Base of a wheeled classroom robot, indoors; 1,000 a year. Origin on the floor under the neck, X forward, Y left; underside 22.5 mm up.

Screws (x, y):
- M5 uprights (−8, ±39), 3 mm dowels 6.5 ahead
- M5 press studs (19/77, ±105)
- M4 (33/63, ±22), (−134/−42, ±131), (104, ±22)
- 2.9 mm (116, ±20), (108, ±62), (−160, ±160), (−232, ±28)

Drop sensors, 7 mm lenses: (146, ±184), (−196, ±149.5), (−226, 0); M3 screws 8.5 either side along Y, the middle pair turned ∓75°.

Clear these:
- rollers 35 × 16 at (146, ±133), pins screwed M3 15 either side
- castors sweeping 78 mm circles at (−195, ±100)
- wheels 150 × 35 at (48, ±180), axle 75 up, drooping 10

Stay within x −243 to 169, y ±205. The uprights bring 77 N m fore and aft. Hands grip the rim.

One flat plate can hold every screw in a single plane, so I laser-cut it from S355 and bend nothing. At 1,000 a year that needs no press tool.

Thickness comes from the uprights. Across their screws the plate is 314 mm wide, 303 mm net of holes. At 4 mm, 77 N m gives about 95 MPa; at 2.5 mm it would be about 240 MPa, before the local peaks round the screws. Those peaks are to be tested.

The dowel holes are 3.02 mm, so the pins slide in and place the uprights. The laser holds only about 0.1 mm, so it cuts these holes small and they are reamed. Each castor gets a round cut-out of 82 mm, open to the rear and about 2 mm clear. The rollers stand in notches open to the front. The side cut-outs leave 5.5 mm beside each wheel, or 4 mm when it droops. The sensor windows are 8 mm for 7 mm lenses.

The rim is chamfered 0.4 mm on both faces, because hands meet it when the robot is lifted. The sensor windows get the same chamfer.

Where each castor's cut-out breaks through the rear edge, it would leave two sharp corners, of under 70 degrees, that can cut a hand. All four are rounded to a 3 mm radius in the outline, so the laser cuts them with the rest of the rim.

The model, in build123d:

```python
"""Chassis. Its rim and the drop sensors' windows are chamfered on both faces: hands meet them when the robot is lifted."""

from build123d import *

SIDES = (1, -1)  # left, right
AXLE_X = 48
CASTOR_X = -195
CASTOR_Y = 100
ROLLER_X, ROLLER_Y, ROLLER_D, ROLLER_W, ROLLER_PIN = 146, 133, 35, 16, (6, 40)  # under each nose, 2 off the floor, against tipping forward
BASE_SCREWS = [(116, 20), (108, 62), (-160, 160), (-232, 28)]
CLEAR = {3: 3.4, 4: 4.5, 5: 5.5}
SLIDE_FIT = 0.02  # play of an upright's dowel in this plate
FRAME_DOWEL = (3, 10)
CHASSIS_Z, CHASSIS_T = 22.5, 4  # thick enough to hold the uprights by their ends against 90 N on the head
CHASSIS_TOP, CHASSIS_CHAMFER = CHASSIS_Z + CHASSIS_T, 0.4
ROLLER_NOTCH = ROLLER_X - ROLLER_D / 2 - 2, ROLLER_Y - ROLLER_W / 2 - 0.3, ROLLER_Y + ROLLER_W / 2 + 0.3  # its end and its sides
CHASSIS = [(123, 30), (118, 72), (114, 100, 10), (152, 108, 6), (162, ROLLER_NOTCH[1], 2), (ROLLER_NOTCH[0], ROLLER_NOTCH[1], 2), (ROLLER_NOTCH[0], ROLLER_NOTCH[2], 2),
           (166, ROLLER_NOTCH[2], 2), (165, 175, 20), (152, 200, 6), (132, 200, 6), (116, 157, 5), (-36, 157, 5), (-36, 202, 8), (-110, 189), (-190, 163),
           (-211, 153, 3), (-211, 100), (-232, 56), (-240, 30)]
CASTOR_ROOM = 82
CASTOR_CORNER = 3  # rounds the rim where a castor's cut-out breaks through the rear edge, sharp enough there to cut a hand
DROP_SENSORS = [(146, 184, 0), (146, -184, 0), (-196, 149.5, -75), (-196, -149.5, 75), (-226, 0, 0)]
DROP_SCREW = 8.5
DROP_WINDOW = 8
TRAY_FOOT_Y = 131
TRAY_SCREW_X = (-134, -42)
UPRIGHT_X = -8
UPRIGHT_Y = 39
UPRIGHT_DOWEL = 6.5  # before its screw, at each end
SHELF_FOOT = (104, 22)
HINGE_SCREWS = [(side * 15, y) for side in SIDES for y in (-22, 22)]
POST_X = 29
POST_Y = 105
STUD = (5, 15)


def level(z):
    return Plane.XY.offset(z)


def about_u(corners):
    """An outline from its half, mirrored in the first axis."""
    return [*corners, *((u, -v, *rest) for u, v, *rest in corners[::-1])]


def holes(d, places, centre=(0, 0)):
    return [(centre[0] + u, centre[1] + v, d) for u, v in places]


def plate(plane, thickness, corners, round_holes=(), windows=()):
    """A flat of sheet. Corners: u, v and perhaps a radius; holes: u, v, diameter; windows: u, v, length, width."""
    with BuildPart() as flat:
        with BuildSketch(plane) as shape:
            Polygon(*[corner[:2] for corner in corners], align=None)
            for u, v, radius in (corner for corner in corners if len(corner) > 2):
                fillet(shape.vertices().sort_by_distance((u, v, 0))[0], radius)
            for u, v, d in round_holes:
                with Locations((u, v)):
                    Circle(d / 2, mode=Mode.SUBTRACT)
            for u, v, length, width in windows:
                with Locations((u, v)):
                    RectangleRounded(length, width, min(length, width) / 4, mode=Mode.SUBTRACT)
        extrude(amount=thickness, dir=plane.z_dir)
    return flat.part


UPRIGHTS = [(UPRIGHT_X, side * UPRIGHT_Y) for side in SIDES]
POSTS = [(AXLE_X + side * x, side * POST_Y) for side in SIDES for x in (-POST_X, POST_X)]
TRAY_SCREWS = [(x, side * TRAY_FOOT_Y) for side in SIDES for x in TRAY_SCREW_X]
SHELF_FEET = about_u([SHELF_FOOT])
COVER_SCREWS = [(x, side * y) for side in SIDES for x, y in BASE_SCREWS]
DROP_PLACES = [Pos(x, y, CHASSIS_TOP) * Rot(0, 0, turn) for x, y, turn in DROP_SENSORS]
DROP_SCREWS = [(*(at * Pos(0, side * DROP_SCREW)).position,)[:2] for at in DROP_PLACES for side in SIDES]
ROLLER_SCREW = ROLLER_PIN[1] / 2 - 5
ROLLER_SCREWS = [(ROLLER_X, side * ROLLER_Y + end * ROLLER_SCREW) for side in SIDES for end in SIDES]
UPRIGHT_DOWELS = [(x + UPRIGHT_DOWEL, y) for x, y in UPRIGHTS]


def chassis_blank():
    flat = plate(level(CHASSIS_Z), CHASSIS_T, about_u(CHASSIS), [
        *holes(CASTOR_ROOM, about_u([(CASTOR_X, CASTOR_Y)])), *holes(CLEAR[5], UPRIGHTS), *holes(FRAME_DOWEL[0] + SLIDE_FIT, UPRIGHT_DOWELS), *holes(STUD[0], POSTS),
        *holes(CLEAR[4], TRAY_SCREWS + SHELF_FEET), *holes(CLEAR[4], HINGE_SCREWS, (AXLE_X, 0)), *holes(CLEAR[3], COVER_SCREWS + DROP_SCREWS + ROLLER_SCREWS),
        *holes(DROP_WINDOW, [at[:2] for at in DROP_SENSORS])])
    with BuildPart() as blank:
        add(flat)
        fillet([edge for edge in blank.edges().filter_by(Axis.Z) for side in SIDES if edge.center().X < CASTOR_X
                and (edge.center() - Vector(CASTOR_X, side * CASTOR_Y, CHASSIS_Z)).length < CASTOR_ROOM / 2 + 1], CASTOR_CORNER)
    return blank.part


with BuildPart() as chassis:
    add(chassis_blank())
    chamfer([edge for face in chassis.faces().filter_by(Plane.XY) for edge in face.outer_wire().edges()], CHASSIS_CHAMFER)
    chamfer(chassis.edges().filter_by(GeomType.CIRCLE).filter_by(lambda edge: edge.is_closed and abs(2 * edge.radius - DROP_WINDOW) < 0.01), CHASSIS_CHAMFER)

result = chassis.part
```
